On each boom of a drone, three motor leads run side by side along the top of a 45 mm round carbon tube and then climb to the motor. They are 6 mm thick and their centres lie 6.2 mm apart. This part keeps them together on the tube where the climb begins. Measured along the tube from the motor's axis, a clamp's end face stands at 45 mm and the leads' connector ends at about 92 mm. The clamp's face rises to 42 mm above the tube's axis, and the leads pass over its edge, bedded there in silicone. Over this part, the spinning motor's rim lies 53 mm above the tube's axis. The part sees sun, rain and vibration but hardly any load; 120 a year.

Nothing here needs strength, so a printed ASA saddle, glued to the tube, will do; ASA stands the sun. Its underside is cut to 45.04 mm to sit on the tube.

One groove, 20.6 mm wide, takes all three leads abreast with 2 mm to spare. Its floor is 2 mm thick over the tube's crown. The top is at 34 mm, well below the motor. I make it 27 mm long, from the clamp's face back, which leaves the connector free. Two shallow slots run along each flank.

The groove alone wouldn't hold the leads down: it is open, and they climb out of it to cross the clamp's edge, 8 mm above its top. The slots run the wrong way for a tie. So a notch 5 mm wide and 1 mm deep runs across the tops of both walls, 3 mm from the end that faces the connector, for a UV-stable 4.8 mm cable tie round leads, part and tube. The tie spans the groove 8.5 mm above its floor, so it can't crush the 6 mm leads; as they start their climb there, they bear up against it.

But for the notch, the section is the same from end to end, so the part prints standing on one end without support; the notch's ledge overhangs by only 1 mm.

The model, in build123d:

```python
"""Lead guide. Carries the three phase leads up to the motor."""

from build123d import *

BOOM_D = 45
MOUNT_HALF = 45
PHASE_PITCH = 6.2


def holes(points, d):
    """Round holes in the sketch being built."""
    with Locations(*points):
        Circle(d / 2, mode=Mode.SUBTRACT)


def outline(points, radius=0):
    """A polygon that faces up, with rounded corners."""
    area = sum(a[0] * b[1] - a[1] * b[0] for a, b in zip(points, [*points[1:], points[0]]))
    with BuildSketch() as sketch:
        Polygon(*(points if area > 0 else points[::-1]), align=None)
        if radius:
            fillet(sketch.vertices(), radius)
    return sketch.sketch


with BuildPart() as part:
    with BuildSketch(Plane.YZ.offset(-MOUNT_HALF)):
        add(outline([(-17, 16), (17, 16), (17, 34), (-17, 34)]))
        holes([(0, 0)], BOOM_D + 0.04)
        with Locations((0, 33)):
            RectangleRounded(3 * PHASE_PITCH + 2, 17, 2, mode=Mode.SUBTRACT)
        with Locations((0, 27)), GridLocations(34, 5, 2, 2):
            Rectangle(4, 2, mode=Mode.SUBTRACT)
    extrude(amount=-27)
    with Locations((-MOUNT_HALF - 21.5, 0, 34)):  # a notch across both walls, for a 4.8 mm cable tie
        Box(5, 40, 2, mode=Mode.SUBTRACT)

result = part.part
```
